- Rear cover of a robot's controller; the owner works switch and buttons through it.
- Datum: centre of the circuit board's rear face, level with the seam; seen from behind, x right, y up, mm.
- The box it closes is 97.6 x 58 outside. At each corner a tongue 1.2 high stands 1.0 inside that outline.
- Screws at (±42, ±22), heads up to 4.2 across, pass through board and box; the board must be clamped there.
- Lead sockets, 9.9 wide and 4.8 high: at x = -22, 0, 22 on the top edge and -7, 7 on the bottom.
- Right edge: power jack at y = -7, 9 wide, 11 high; serial jack at y = 8, 6.1 wide, 5 high.
- Buttons 3.5 across, 13 high, at (-31, ±5). Slide switch at (25, -21.5): lever 3 square, 15 high, 4 of sideways travel.
- Lamps at (-39.5, ±5), microphone (-27, -18), sounder (-31, 14.5).
- Handled while walking; 5,000 a year.

The power jack sets the depth. It is 11 mm high, so the inside is 11.4 and the outside 13.2. That brings the button tops 0.2 mm below the back face, each in a 9 mm dish, so a hand that grips the robot does not press them. A finger still reaches them, because they stand 0.6 mm above the dish's floor. The switch lever stands 1.8 mm proud, easy to find in a hurry, in a slot of 8 x 4 mm.

Four posts, 7.4 mm across, reach down to the board and clamp it. They are cored from behind, so the screw heads sink in and 2 mm of plastic remains under them.

All openings for sockets and jacks are notches that run out at the seam. The mould's core shuts off in them, so ABS in a two-plate tool needs no slides, and the lid lifts off past the sockets. A rebate inside the rim takes the box's corner tongues with 0.05 mm of play.

The model, in build123d:

```python
"""Controller lid. Seen from behind, x runs left, y up and z away from the viewer; the brief's datum lies at (0, 74.5, -39.8)."""

import math
from build123d import *

DRAFT = 0.6  # least draft of moulded walls, degrees
SIDES = (1, -1)  # left, right
CUT = Mode.SUBTRACT
COVER_HOLE = 2.4
PORT_WIDE = 9.9
PORT_HIGH = 4.8
COVER_WALL = 1.8
TRUNK_X = 48.8
BOX_Y, BOX_SEAM_Z, BOX_BACK_Z, BOX_CORNER = (45.5, 103.5), -39.8, -53.0, 5.0
BOX_POSTS = [(s * 42.0, y) for s in SIDES for y in (52.5, 96.5)]
BOX_WALL = 2.0
TONGUE_HIGH = 1.2
BOX_MID = sum(BOX_Y) / 2
CONTROL_PORTS = {"left arm": (-22.0, 1), "head": (0.0, 1), "right arm": (22.0, 1), "left leg": (-7.0, -1), "right leg": (7.0, -1)}
CONTROL_PORT_FACE = (BOX_Y[1] - BOX_Y[0]) / 2 - COVER_WALL
BUTTONS, LAMPS, POWER_SWITCH, MICROPHONE = [(-31.0, 5.0), (-31.0, -5.0)], [(-39.5, 5.0), (-39.5, -5.0)], (25.0, -21.5), (-27.0, -18.0)
CHARGE_JACK = (TRUNK_X - 1.0, -7.0)
SERIAL_JACK = (TRUNK_X - 2.3, 8.0)
BUTTON_DISH = (9.0, 0.8)
SWITCH_TRAVEL = 4.0
SOUNDER = (-31.0, 14.5)


def discs(centres, d):
    with BuildSketch() as sketch:
        with Locations(*centres):
            Circle(d / 2)
    return sketch.sketch


def outline(*corners):
    """A polygon through (x, y) or (x, y, corner radius), with its face up."""
    if sum(a[0] * b[1] - a[1] * b[0] for a, b in zip(corners, corners[1:] + corners[:1])) < 0:
        corners = corners[::-1]
    with BuildSketch() as sketch:
        Polygon(*(c[:2] for c in corners), align=None)
        for x, y, radius in (c for c in corners if len(c) > 2 and c[2]):
            fillet(sketch.vertices().sort_by_distance((x, y, 0))[0], radius)
    return sketch.sketch


def pad(x0, x1, y0, y1, radius=0.0):
    return outline((x0, y0, radius), (x1, y0, radius), (x1, y1, radius), (x0, y1, radius))


def tapered(sketch, z0, z1, draft=DRAFT, plane=Plane.XY):
    """The sketch extruded from z0 to z1 of a plane, narrowing on its way."""
    solids = []
    for face in sketch.faces():
        solid = Solid.extrude(face, (0, 0, z1 - z0))
        if draft:
            walls = [f for f in solid.faces() if abs(f.normal_at().Z) < 0.5]
            solid = solid.draft(walls, Plane.XY, math.copysign(draft, z1 - z0))
        solids.append(solid.moved(plane.location * Pos(0, 0, z0)))
    return solids


def boss(sketch, z0, z1, draft=DRAFT, plane=Plane.XY, mode=Mode.ADD):
    add(tapered(sketch, z0, z1, draft, plane), mode=mode)


def pocket(sketch, z0, z1, draft=DRAFT, plane=Plane.XY):
    add(tapered(sketch, z0, z1, draft, plane), mode=CUT)


def rim_at(part, z):
    """The outer edges of the flat face at that height."""
    return [e for f in part.faces().filter_by(Plane.XY) if abs(f.center().Z - z) < 1e-3 for e in f.outer_wire().edges()]


def from_board(*points):
    return [(-x, BOX_MID + y) for x, y in points]


def box_outline(inset=0.0):
    return outline(*((s * (TRUNK_X - inset), y, max(radius - inset, 1)) for s, y, radius in ((1, BOX_Y[0] + inset, 2.8), (1, BOX_Y[1] - inset, BOX_CORNER), (-1, BOX_Y[1] - inset, BOX_CORNER), (-1, BOX_Y[0] + inset, 2.8))))


def lid_notches():
    """For the bus sockets and the two jacks; they run out at the seam."""
    notches = []
    for x, way in CONTROL_PORTS.values():
        y = BOX_MID + way * CONTROL_PORT_FACE
        notches += tapered(pad(-x - PORT_WIDE / 2 - 0.3, -x + PORT_WIDE / 2 + 0.3, y - 3, y + 3), BOX_SEAM_Z, BOX_SEAM_Z - PORT_HIGH - 0.2)
    for (_, y), wide, high in ((CHARGE_JACK, 9.6, 11.2), (SERIAL_JACK, 6.6, 5.3)):
        notches += tapered(pad(-TRUNK_X - 1, -TRUNK_X + 4, BOX_MID + y - wide / 2, BOX_MID + y + wide / 2), BOX_SEAM_Z, BOX_SEAM_Z - high)
    return notches


LID_INSIDE, LID_SEAT_Z = BOX_BACK_Z + COVER_WALL, BOX_SEAM_Z - 2.0

x, y = from_board(POWER_SWITCH)[0]
with BuildPart() as lid:
    boss(box_outline(), BOX_SEAM_Z, BOX_BACK_Z)
    fillet(rim_at(lid, BOX_BACK_Z), 2.4)
    pocket(box_outline(BOX_WALL), BOX_SEAM_Z, LID_INSIDE)
    pocket(box_outline(BOX_WALL / 2 - 0.05), BOX_SEAM_Z, BOX_SEAM_Z - TONGUE_HIGH - 0.2, 2)
    boss(discs(BOX_POSTS, 7.4), LID_INSIDE, BOX_SEAM_Z)
    pocket(discs(BOX_POSTS, 4.9), BOX_BACK_Z, LID_SEAT_Z)
    pocket(discs(BOX_POSTS, COVER_HOLE), LID_SEAT_Z, BOX_SEAM_Z, 0)
    add(lid_notches(), mode=CUT)
    pocket(discs(from_board(*BUTTONS), BUTTON_DISH[0]), BOX_BACK_Z, BOX_BACK_Z + BUTTON_DISH[1], 45)  # a gripping hand misses the sunken buttons
    pocket(discs(from_board(*BUTTONS), 4.3), BOX_BACK_Z, LID_INSIDE, 0)
    pocket(discs(from_board(*LAMPS, MICROPHONE, SOUNDER), 2.0), BOX_BACK_Z, LID_INSIDE, 0)
    pocket(pad(x - SWITCH_TRAVEL / 2 - 2, x + SWITCH_TRAVEL / 2 + 2, y - 2, y + 2, 0.5), BOX_BACK_Z, LID_INSIDE, 0)

result = lid.part
```
